Holds the locating bearing of a servo motor in its seat, from inside the motor. Stations start at the rear face of the bearing's outer ring and run to the rear.

- Bearing: 52 mm outside; the outer ring's face reaches in to 43.4 mm diameter. The inner ring, 33.6 mm across, turns.
- Seat: a 52.01 mm bore in an aluminium boss that ends at 2 mm.
- Four M5 screws come through the boss from the front, on a 62 mm circle. Their tips reach 11.4 mm.
- A shaft 31 mm across turns inside.
- Coil heads, 83 mm across inside, begin at 11.4 mm.
- Load: an occasional rearward push of 500 N on the bearing, with no axial play allowed.
- Sealed, greased surroundings, up to 110 °C; 5,000 a year.

The cap must press on the ring and not on the boss. Its nose is 2.4 mm long where the ring lies 2 mm deep, so 0.4 mm stays open at the boss and the screws' whole force goes into the bearing.

The nose is 51.9 mm outside and 44 mm inside. It enters the seat, touches only the outer ring and clears the turning one. Behind it the bore narrows to 36 mm, 2.5 mm clear of the shaft all round, which helps to keep grease in.

The screws come from the front, so the cap carries their threads. It is 10 mm thick, which gives 9 mm of M5 thread in steel. At 74 mm outside, 3.5 mm of wall remains beyond the threads, and the cap passes inside the coil heads.

Every face is round apart from the four holes, so I turn it from free-cutting steel tube, part it off, drill and tap it, and zinc plate it.

The part in build123d (millimetres):

```python
"""Bearing cap. Its nose bears on the outer ring only.

z = 0 is the face toward the boss, 2.4 mm behind the outer ring's rear face, and z runs to the rear.
Names that end in _AT or _END are stations from the motor's flange face.
"""

from build123d import *

LEAD_IN = 0.5
CAP_SCREW_R = 31
BEARING = (25, 52, 15, 33.6)  # 6205: bore, outside, width, outside of the inner ring. The 3205 that the cap holds shares all but the width
DRIVE_BEARING = (20.6, 9)  # 3205: width, distance of its rows
FRONT_BEARING_AT = 14
FRONT_BEARING_END = FRONT_BEARING_AT + DRIVE_BEARING[0]
BOSS_END = FRONT_BEARING_END + 2
CAP = (74, 10, 36, 44)  # outside, thickness, bore, recess
CAP_AT = BOSS_END + 0.4
CAP_NOSE = CAP_AT - FRONT_BEARING_END
BASE = (Align.CENTER, Align.CENTER, Align.MIN)


def section(*points):
    """Half section through the axis, from (radius, z) or (radius, z, fillet)."""
    with BuildSketch() as half:
        Polygon(*[p[:2] for p in points], align=None)
        for radius, z, blend in (p for p in points if len(p) == 3):
            fillet(half.vertices().sort_by_distance((radius, z, 0))[0], blend)
    return Plane.XZ * half.sketch


CAP_OUTSIDE = [(BEARING[1] / 2 - 0.55, -CAP_NOSE), (BEARING[1] / 2 - 0.05, LEAD_IN - CAP_NOSE), (BEARING[1] / 2 - 0.05, 0), (CAP[0] / 2 - LEAD_IN, 0), (CAP[0] / 2, LEAD_IN), (CAP[0] / 2, CAP[1])]
CAP_INSIDE = [(CAP[3] / 2, -CAP_NOSE), (CAP[3] / 2, 1), (CAP[2] / 2, 1), (CAP[2] / 2, CAP[1])]

with BuildPart() as cap:
    revolve(section(*CAP_OUTSIDE, *CAP_INSIDE[::-1]), Axis.Z)
    with PolarLocations(CAP_SCREW_R, 4):
        Cylinder(2.5, CAP[1], align=BASE, mode=Mode.SUBTRACT)

result = cap.part
```
